The horizontal plate over a driverless stacker's steered wheel carries steering, lifting ram and castors. Positions are from the steering axis.

- Below: a slewing ring, 240 mm outside, twelve M8 on a 217 mm circle. A 160 mm flange turns through the middle.
- Steering gearhead: 80 mm spigot, 42 mm ahead and 158 mm left, four M8 on 98 mm. It meshes with the ring's gear.
- Ram: on a 20 mm pin 150 mm behind, up to 50 kN down.
- Two M16 chain anchors, 88 mm behind, 135 mm to each side, 12.5 kN up each.
- Castor guides: bushes 23 mm outside, 15 mm long, 48 mm ahead, 270 and 410 mm to each side.
- Steering stops: two 12 mm pins at radius 128 mm. Two sensors stand beside them. A 24 mm wide cam on the turning drive meets the pins 8° past its range, which is 90° to each side of 57° right of ahead.
- Supporting walls: one across, 152 to 162 mm behind; two lengthwise, 205 to 215 mm from centre.
- Mast: two fixed channels, 62 to 182 mm behind and 315 to 375 mm to each side, are welded to the plate. Lifting rails and carriage run in line with them, 230 to 310 mm to each side, and must pass freely.
- The cover, 917 mm wide inside, screws to the edge with M5.
- Cables must pass.

Nearly everything here is a hole in one plane, so the part is a laser-cut S355 plate. At 15 mm it matches the bushes' length and takes M5 threads in its edge for the cover.

The ring and the gearhead share a gear mesh, and welding would shift their centres. Their seats are therefore milled in one set-up after the plate is welded to its walls. The mast is welded on only then, as its welds lie about 150 mm or more from both seats. The ring's seat is a recess 2 mm deep and 240.04 mm wide on the underside. The hole inside it is 192 mm, which leaves a 24 mm land for the ring and its screws.

The ram's axis is only 2 mm from the cross wall's face, so most of the 50 kN goes straight down rather than bending the plate. The pin holes are reamed 0.03 mm under size for a press fit. Chain anchors get 17.5 mm clearance holes, so that they can slide for adjustment.

A 70 x 62 mm slot and a 24 mm hole let cables through.

CAD program (FreeCAD, mm):

```python
"""Deck. x points ahead, y left, and z up from the underside; the steering axis is at x = 60, y = 0."""

import math
import FreeCAD as App
import Part
from FreeCAD import Vector

SIDES = (-1, 1)  # right, left
UP = Vector(0, 0, 1)
DOWN = Vector(0, 0, -1)
AHEAD = Vector(1, 0, 0)
PITCH = {3: 0.5, 4: 0.7, 5: 0.8, 6: 1, 8: 1.25, 10: 1.5, 12: 1.75, 16: 2}  # ISO metric coarse
CLEAR = {3: 3.4, 4: 4.5, 5: 5.5, 6: 6.6, 8: 9, 10: 11, 12: 13.5, 16: 17.5}  # ISO 273 medium
TIGHT = 0.03  # holes of press fits are reamed so much under size
PLATE = 15  # heavy plate of chassis, mast and carriage
SKIN = 1.5


def polar(r, angle, centre=(0, 0)):
    return centre[0] + r * math.cos(math.radians(angle)), centre[1] + r * math.sin(math.radians(angle))


def ring_of(count, circle, first=0):
    return [polar(circle / 2, first + k * 360 / count) for k in range(count)]


COVER_X = 275
COVER_Y = 460
FACET = 85
ROOM_X = COVER_X - SKIN
ROOM_Y = COVER_Y - SKIN
DECK_BACK, DECK_TONGUE = -132, 222
SKIRT_BACK = -40
DECK_SLOT, DECK_DUCT = (200, 171, 70, 62), (50, -400)  # cable ways
CASTOR_X = 108
CASTOR_Y = 340
GUIDE_STEP = 70
GUIDE_BUSH = 23
GUIDES = [(CASTOR_X, s * CASTOR_Y + k * GUIDE_STEP) for s in SIDES for k in SIDES]
STEER_X = 60
STEER_RANGE = 90
CAM_ANGLE = 303
RING_OD = 240
RING_SUNK = 2
RING_CLEAR = 192
RING_HOLES = ring_of(12, 217)
MODULE = 3
GEAR_TEETH = 92
PINION_TEETH = 17
PINION_ANGLE = 75
PINION_AT = polar(MODULE * (GEAR_TEETH + PINION_TEETH) / 2, PINION_ANGLE, (STEER_X, 0))
CUP_D = 80
CUP_HOLES = ring_of(4, 98, PINION_ANGLE + 45)
STOP_PINS = [polar(128, CAM_ANGLE + s * (STEER_RANGE + 16), (STEER_X, 0)) for s in SIDES]  # the cam's flank meets them 8 degrees past the range
LIMIT_ANGLES, LIMIT_R, LIMIT_HOLES = [CAM_ANGLE + s * (STEER_RANGE + 8) for s in SIDES], 118, (-13, 13)  # and trips these 2 degrees past it
RAIL_X = -62
RAIL_Y = 375
RAIL_D = 120
RAIL_W = 60
RAIL_FRONT = RAIL_X + RAIL_D / 2
RAM_X = -90
SEAT_BORE = 20
PULLEY_Y = 135
CHAIN_R = 62


def rods(d, starts, way, length):
    return [Part.makeCylinder(d / 2, length, start, way) for start in starts]


def disc(d, low, high, at=(0, 0)):
    return Part.makeCylinder(d / 2, high - low, Vector(*at, low))


def level(spots, z):
    return [Vector(x, y, z) for x, y in spots]


def outline(corners):
    """A polygon; a corner with a third number is rounded to that radius."""
    points = [Vector(corner[0], corner[1], 0) for corner in corners]
    starts, ends, arcs = [], [], []
    for i, corner in enumerate(corners):
        point = points[i]
        if len(corner) > 2:
            r = corner[2]
            before = (points[i - 1] - point).normalize()
            after = (points[(i + 1) % len(points)] - point).normalize()
            half = before.getAngle(after) / 2
            start = point + before * (r / math.tan(half))
            end = point + after * (r / math.tan(half))
            middle = point + (before + after).normalize() * (r / math.sin(half) - r)
            arcs.append(Part.Arc(start, middle, end).toShape())
        else:
            start = end = point
            arcs.append(None)
        starts.append(start)
        ends.append(end)
    edges = []
    for i, arc in enumerate(arcs):
        if arc:
            edges.append(arc)
        edges.append(Part.LineSegment(ends[i], starts[(i + 1) % len(starts)]).toShape())
    return Part.Face(Part.Wire(edges))


def both_sides(half):
    """Completes an outline that is symmetric about its first axis."""
    return half + [(corner[0], -corner[1], *corner[2:]) for corner in reversed(half)]


def slab(corners, thick):
    return outline(corners).extrude(UP * thick)


def rounded(w, h, r, centre=(0, 0)):
    return [(centre[0] + i * w / 2, centre[1] + j * h / 2, r) for i, j in ((-1, -1), (1, -1), (1, 1), (-1, 1))]


def shifted(spots, by):
    return [(x + by[0], y + by[1]) for x, y in spots]


def tap_drill(d):
    return round(d - PITCH[d] + 0.001, 1)


def blind_thread(d, start, way, depth):
    """Thread to depth, core hole three pitches further, and the drill's point."""
    core, floor = tap_drill(d), depth + 3 * PITCH[d]
    way = Vector(way).normalize()
    return [Part.makeCylinder(d / 2, depth, start, way),
            Part.makeCylinder(core / 2, floor - depth, start + way * depth, way),
            Part.makeCone(core / 2, 0, 0.3 * core, start + way * floor, way)]


def bush_seats(starts):
    """Through the plate from above, with a lead-in."""
    lead_ins = [Part.makeCone((GUIDE_BUSH + 1) / 2, GUIDE_BUSH / 2, 0.5, start, DOWN) for start in starts]
    return rods(GUIDE_BUSH, starts, DOWN, PLATE) + lead_ins


def facet_middle(side, x, y):
    return x - FACET / 2, side * (y - FACET / 2)


COVER_SCREWS = [(*spot, way) for s in SIDES for spot, way in (
    ((138, s * ROOM_Y), Vector(0, s, 0)), (facet_middle(s, ROOM_X, ROOM_Y), Vector(1, s, 0)), ((ROOM_X, s * 300), AHEAD))]
COVER_THREAD = 13
LIMIT_SPOTS = [polar(LIMIT_R + r, angle, (STEER_X, 0)) for angle in LIMIT_ANGLES for r in LIMIT_HOLES]
FIXED_ANCHORS = [(RAM_X + CHAIN_R, s * PULLEY_Y) for s in SIDES]

deck = slab(both_sides([(DECK_BACK, DECK_TONGUE, 10), (RAIL_FRONT + 8, DECK_TONGUE, 8), (RAIL_FRONT + 8, RAIL_Y - RAIL_W), (RAIL_FRONT, RAIL_Y - RAIL_W), (RAIL_FRONT, RAIL_Y),
                        (SKIRT_BACK, RAIL_Y), (SKIRT_BACK, ROOM_Y, 15), (ROOM_X - FACET, ROOM_Y, 6), (ROOM_X, ROOM_Y - FACET, 6)]), PLATE)
deck = deck.cut(disc(RING_CLEAR, 0, PLATE, (STEER_X, 0)))
deck = deck.cut(disc(RING_OD + 0.04, 0, RING_SUNK, (STEER_X, 0)))  # seat of the slewing ring
deck = deck.cut(disc(CUP_D, 0, PLATE, PINION_AT))
deck = deck.cut(slab(rounded(*DECK_SLOT[2:], 12, DECK_SLOT[:2]), PLATE))
deck = deck.cut(rods(24, level([DECK_DUCT], 0), UP, PLATE))
deck = deck.cut(rods(CLEAR[16], level(FIXED_ANCHORS, 0), UP, PLATE))
deck = deck.cut(bush_seats(level(GUIDES, PLATE)))
deck = deck.cut(rods(12 - TIGHT, level(STOP_PINS, 0), UP, PLATE))
deck = deck.cut(rods(SEAT_BORE - TIGHT, [Vector(RAM_X, 0, 0)], UP, PLATE))
deck = deck.cut(rods(8, level(shifted(RING_HOLES, (STEER_X, 0)) + shifted(CUP_HOLES, PINION_AT), 0), UP, PLATE))
deck = deck.cut(rods(4, level(LIMIT_SPOTS, 0), UP, PLATE))
for x, y, way in COVER_SCREWS:
    deck = deck.cut(blind_thread(5, Vector(x, y, PLATE / 2), -way, COVER_THREAD))

result = deck.removeSplitter()
Part.show(result)
```
